The upper arm of a robot is an aluminium tube, Ø110 with 4 mm walls, whose bore of 102 mm varies by a few tenths. At each end a fitting joins it to a cast joint housing, so 400 fittings are needed a year. The housing offers a flat face of Ø146 with a pilot bore of Ø112 H8, 5 mm deep, twelve M6 threads on a Ø130 circle, and a Ø6.1 hole on the same circle, midway between two threads, for a pin that fixes the angle. The tube ends 30 mm from that face. Bending reaches 1,400 N m. Four lines, up to Ø6, run through the middle, and fitters must be able to take the arm off the housing with the tube in place.

The joint to the housing must open, and the joint to the tube need not. So one end is a screwed flange and the other a bonded spigot, turned from 6061 in one piece.

The hardest-pulled flange screw sees 4 × 1400 / (12 × 0.13) = 3.6 kN, half of an M6 preload of 7 kN. The Ø146 flange is 13 mm thick, counterbored so that 7 mm stays under each head. The counterbores clear the neck, so a key gets in beside the tube. A Ø111.9 pilot centres the fitting, and a Ø5.98 hole holds the pin.

The spigot is Ø101.5 and 50 mm long. Epoxy fills the 0.25 mm gap and takes up the tube's scatter. Bending loads the bond with 1.4 × 10⁶ / (π × 50.75² × 50) = 3.5 MPa. Four tapped M4 holes through the spigot take screws that back up the bond.

The bore is Ø88, open for the lines, with 6.75 mm of wall left in the spigot.

The neck ends at Ø115, 2.5 mm proud of the tube, where hands meet it. Left sharp, that edge could cut them, and so could the flange's Ø146 rim on the side toward the tube. Both edges have a 0.5 mm chamfer.

The model, in CadQuery:

```python
"""Upper arm fitting."""

import cadquery as cq

CLEAR = {3: 3.4, 4: 4.5, 5: 5.5, 6: 6.6, 8: 9, 10: 11, 12: 13.5}
CAP_HEAD = {3: 5.5, 4: 7, 5: 8.5, 6: 10, 8: 13, 10: 16, 12: 18}
EDGE = 0.5  # lead-in chamfer of turned and bored edges
SLIP = 0.1
SNUG = 0.02
OUTER, BORE, DEPTH, CIRCLE, SCREW, COUNT, PIN = 146, 112, 5, 130, 6, 12, (6, 16)
LINK_FLANGE_T = 13
LINK_SEAT = 7
UPPER_TUBE_D = 110
TUBE_WALL = 4
NECK = 30
SPIGOT_L, SPIGOT_WALL, SPIGOT_PLAY, TUBE_SCREW_Z, TUBE_SCREWS = 50, 6, 0.5, 20, 4

spigot = UPPER_TUBE_D - 2 * TUBE_WALL - SPIGOT_PLAY
bore = UPPER_TUBE_D - 2 * TUBE_WALL - 2 * SPIGOT_WALL - 2
rim = BORE - SLIP
end = 0.5 - DEPTH
top = NECK + SPIGOT_L

# Turned section of (diameter, z) corners
profile = [
    (bore, end + EDGE),
    (bore + 2 * EDGE, end),
    (rim - 2 * EDGE, end),
    (rim, end + EDGE),
    (rim, 0),
    (OUTER - 2 * EDGE, 0),
    (OUTER, EDGE),
    (OUTER, LINK_FLANGE_T - EDGE),
    (OUTER - 2 * EDGE, LINK_FLANGE_T),
    (UPPER_TUBE_D + 6, LINK_FLANGE_T + 3),
    (UPPER_TUBE_D + 5, NECK - EDGE),
    (UPPER_TUBE_D + 5 - 2 * EDGE, NECK),
    (spigot, NECK),
    (spigot, top - EDGE),
    (spigot - 2 * EDGE, top),
    (bore + 2 * EDGE, top),
    (bore, top - EDGE),
]
fitting = (
    cq.Workplane("XZ")
    .polyline([(d / 2, z) for d, z in profile])
    .close()
    .revolve(360, (0, 0, 0), (0, 1, 0))
)

# Flange screws, half a pitch off the x axis
fitting = (
    fitting.copyWorkplane(cq.Workplane("XY", origin=(0, 0, NECK)))
    .polarArray(CIRCLE / 2, 180 / COUNT, 360, COUNT)
    .cboreHole(CLEAR[SCREW], CAP_HEAD[SCREW] + 0.5, NECK - LINK_SEAT)
)

# Locating pin in the coupling face
pin_hole = (
    cq.Workplane("XY")
    .center(CIRCLE / 2, 0)
    .circle((PIN[0] - SNUG) / 2)
    .extrude(PIN[1] / 2 + 1)
)
fitting = fitting.cut(pin_hole)

# Radial tube screws in the spigot
tube_screw = (
    cq.Workplane("YZ", origin=(0, 0, NECK + TUBE_SCREW_Z))
    .circle(4 / 2)
    .extrude(UPPER_TUBE_D / 2)
)
for k in range(TUBE_SCREWS):
    angle = 360 * (k + 0.5) / TUBE_SCREWS
    fitting = fitting.cut(tube_screw.rotate((0, 0, 0), (0, 0, 1), angle))

result = fitting
```
